A reel of solder wire turns freely above a robot's wire feeder, and is changed by hand. It needs an axle on a steel arm.

- Datum: the arm's front face. The arm is 4.76 mm thick, with a 6.6 mm hole.
- The reel is 32 mm wide, with a 19 mm bore, and weighs about 90 g full. Its rear face belongs 36 mm ahead of the arm, so that the wire runs down into the feeder.
- A hand-tightened disc, 31 mm across and 11.5 mm thick, with an M6 thread right through, keeps the reel on. Tightening it must not brake the reel.
- Someone changing the reel may lean on the disc with 50 N.
- The whole rides on a carriage that starts and stops all day.
- Make 200 a year.

The disc is tightened by hand, yet the reel has to stay free. The axle therefore has two shoulders of its own. One at 35.9 mm stands behind the reel, and the disc stops against the other at 68.9 mm. Between them the 32 mm reel has 1 mm of play, however tight the disc is. A moulded reel can be a few tenths of a millimetre wider, and the turned length between the shoulders 0.3 mm shorter. With 0.3 mm for each, a play of 0.2 mm would fall 0.4 mm short, and the disc would brake the reel; 1 mm leaves 0.4 mm. The reel can so stand up to 0.9 mm ahead of its place, which is little beside the width that the wire unwinds across.

The journal is 18.7 mm for the 19 mm bore, with a chamfered front edge that helps the reel on. Behind it the body is 24 mm across, which holds the reel sideways and gives a broad foot on the arm. An M6 thread 11 mm deep in this foot takes a screw from behind.

The front ends in an M6 stud with a 4.4 mm groove at its root, so that the disc can reach its shoulder. The groove is the weakest section: 50 N at the disc's outer end gives 50 × 11.5/8.4 = 69 MPa, well within 6061-T6. Aluminium is ample here, and turns quickly from bar.

The part in CadQuery (millimetres):

```python
"""Reel spindle."""

import math
import cadquery as cq


def turned(profile):
    """Revolves a profile of (diameter, z) about z."""
    points = [(d / 2, z) for d, z in profile]
    return cq.Workplane("XZ").polyline(points).close().revolve(360, (0, 0), (0, 1))


def tapped(d, depth, pitch):
    """A blind thread up from the origin, with its core hole three pitches deeper."""
    core, point = d - pitch, (d - pitch) / 2 * math.tan(math.radians(20))
    end = depth + 3 * pitch
    return turned([(0, 0), (d, 0), (d, depth), (core, depth), (core, end), (0, end + point)])


REEL_Y = (-30, 2)
REEL_BORE = 19
REEL_ARM_Y = 38
REEL_SEAT = tuple(REEL_ARM_Y - y for y in REEL_Y[::-1])
REEL_PLAY = 1  # between the shoulders: enough for a wide reel and a short turned length

(back, front), journal = REEL_SEAT, REEL_BORE - 0.3
shoulder = front - 0.1 + REEL_PLAY  # the disc stops here
spindle = turned([(0, 0), (24, 0), (24, back - 0.1), (journal, back - 0.1), (journal, shoulder - 0.5), (journal - 1, shoulder), (4.4, shoulder), (4.4, shoulder + 2), (6, shoulder + 2),
                  (6, shoulder + 9.1), (4.4, shoulder + 9.9), (0, shoulder + 9.9)])
spindle = spindle.cut(tapped(6, 11, 1))

result = spindle
```
